A kitchen faucet has one of these on each side. It brings supply water up through the sink, houses a rotary valve and passes water to a tube. Heights are from the sink's top.

- Hose: 1/2-14 NPSM male, 30 mm free below a mounting nut that ends at -19.
- Cover: roof 11 to 13, hole 28 mm, ribs 28.3 mm apart against turning.
- M27 x 1 nuts outside: one from 13 to 25, one from 25.5 to 34.
- Valve sleeve: 21.9 mm, flange resting at 32, two lugs 4.8 mm wide and 3.8 mm deep, reaching 25.8 mm across. A 1.5 mm O-ring at 25.5 sits in its 19.6 mm groove.
- Rubber seat, 9.8 mm, 5 mm off axis, away from the tube; lip underside at 11, on a spring 8 mm long.
- Valve's rotating face at 13; its outlet port lies opposite the seat.
- Tube: 8 mm, at 6.1, ending 11.5 mm from the axis.
- 8.6 bar, 71 °C; 15 N·m from a spanner.
- 100,000 a year.

Thread, cup and socket all need sound, pressure-tight metal, and 100,000 a year pays for a die. So the body is hot forged in CW617N brass, turned from both ends, then milled and drilled.

The shank runs down to -58, which leaves 39 mm below the mounting nut. A 31 mm base with flats at 28 mm passes spanner torque to the cover's ribs.

The cup's 22 mm bore leaves 1.2 mm for the 1.5 mm O-ring. Its top 4 mm opens to 23 mm, so the ring slides past the lug notches without touching their edges. A tapered lead-in follows.

The spring's length puts the pocket floor at 11 - 8 = 3. The pocket is 9.5 mm across, so the seat fits with slight squeeze. The way out is a 6.5 mm hole, 6 mm off axis on the tube's side, which leaves 2.5 to 3 mm of brass between the two.

The model, in CadQuery:

```python
"""Valve body."""

from math import radians, tan
import cadquery as cq

SHANK_D = 20.9
NECK_D = 27
LEAD = 0.6
PIPE_LEAD = 1
SINK_ANGLE = 60
RAMP, FLARE = 1.4, 1  # an O-ring's 20 degree lead-in (ISO 3601-2): its length, and what it adds to the bore
DECK = 58
COVER_H = 13
COVER_WALL = 2
BASE_D, BASE_AF, BASE_Z, SHOULDER_Z = 31, 28, 1.2, COVER_H - COVER_WALL
TUBE_D = 8
TUBE_Z = (BASE_Z + SHOULDER_Z) / 2
SOCKET_X = 11.5
BRAZE_GAP = 0.1
WAY_D = 6
SOCKET_D = TUBE_D + BRAZE_GAP
SHANK_BORE = 15
SHANK_BORE_Z = -2
CUP_BORE, FLOOR_Z, RIM_Z, NOTCH_W, NOTCH_H = 22, 12, 32, 5, 4
POCKET_D, POCKET_X, POCKET_Z, POCKET_RAMP = 9.5, 5, 3, 0.8
PORT_D, PORT_Z, EXIT_D, EXIT_X, EXIT_Z = 5.5, -3, 6.5, 6, 4.5


def turned(*corners):
    """Revolves a half section of (diameter, height) corners about z."""
    section = cq.Workplane("XZ").polyline([(d / 2, z) for d, z in corners]).close()
    return section.revolve(360, (0, 0), (0, 1))


def drum(d, start, end):
    """A round boss or hole about z."""
    return cq.Workplane("XY", origin=(0, 0, start)).circle(d / 2).extrude(end - start)


def drilled(d, depth):
    """A blind hole that ends in a 118 degree drill point. It goes down from the origin."""
    return turned((0, 0), (d, 0), (d, -depth), (0, -depth - d / 2 / tan(radians(59))))


def keyed_base():
    """The base that takes a bridge tube. Its two flats lie between ribs of the cover."""
    return drum(BASE_D, BASE_Z, SHOULDER_Z).intersect(cq.Workplane("XY").box(2 * BASE_D, BASE_AF, 2 * COVER_H))


body = (
    drum(SHANK_D, -DECK, BASE_Z)
    .union(keyed_base())
    .union(drum(NECK_D, SHOULDER_Z, RIM_Z))
    .faces(">Z").edges().chamfer(LEAD)
    .cut(drum(SHANK_BORE, -DECK, SHANK_BORE_Z))
    .faces("<Z").edges().chamfer(PIPE_LEAD)
)

# the sleeve's O-ring passes the notches untouched
cup = turned(
    (0, RIM_Z),
    (CUP_BORE + FLARE, RIM_Z),
    (CUP_BORE + FLARE, RIM_Z - NOTCH_H),
    (CUP_BORE, RIM_Z - NOTCH_H - RAMP),
    (CUP_BORE, FLOOR_Z),
    (0, FLOOR_Z),
)
body = body.cut(cup)

# inlet pocket for seat and spring, with a lead-in for the seat's skirt
body = (
    body.copyWorkplane(cq.Workplane("XY", origin=(0, 0, FLOOR_Z)))
    .pushPoints([(-POCKET_X, 0)])
    .cskHole(POCKET_D, POCKET_D + 2 * POCKET_RAMP * tan(radians(SINK_ANGLE / 2)), SINK_ANGLE, FLOOR_Z - POCKET_Z)
)
body = body.cut(drilled(PORT_D, POCKET_Z - PORT_Z).translate((-POCKET_X, 0, POCKET_Z)))
body = body.cut(drilled(EXIT_D, FLOOR_Z - EXIT_Z).translate((EXIT_X, 0, FLOOR_Z)))  # way out to the bridge tube
for d, x in ((WAY_D, EXIT_X), (SOCKET_D, SOCKET_X)):
    hole = drilled(d, BASE_D / 2 - x).rotate((0, 0, 0), (0, 1, 0), 90)
    body = body.cut(hole.translate((BASE_D / 2, 0, TUBE_Z)))

# notches for the sleeve's lugs
body = body.cut(cq.Workplane("XY", origin=(0, 0, RIM_Z)).box(NOTCH_W, BASE_D, 2 * NOTCH_H))

result = body
```
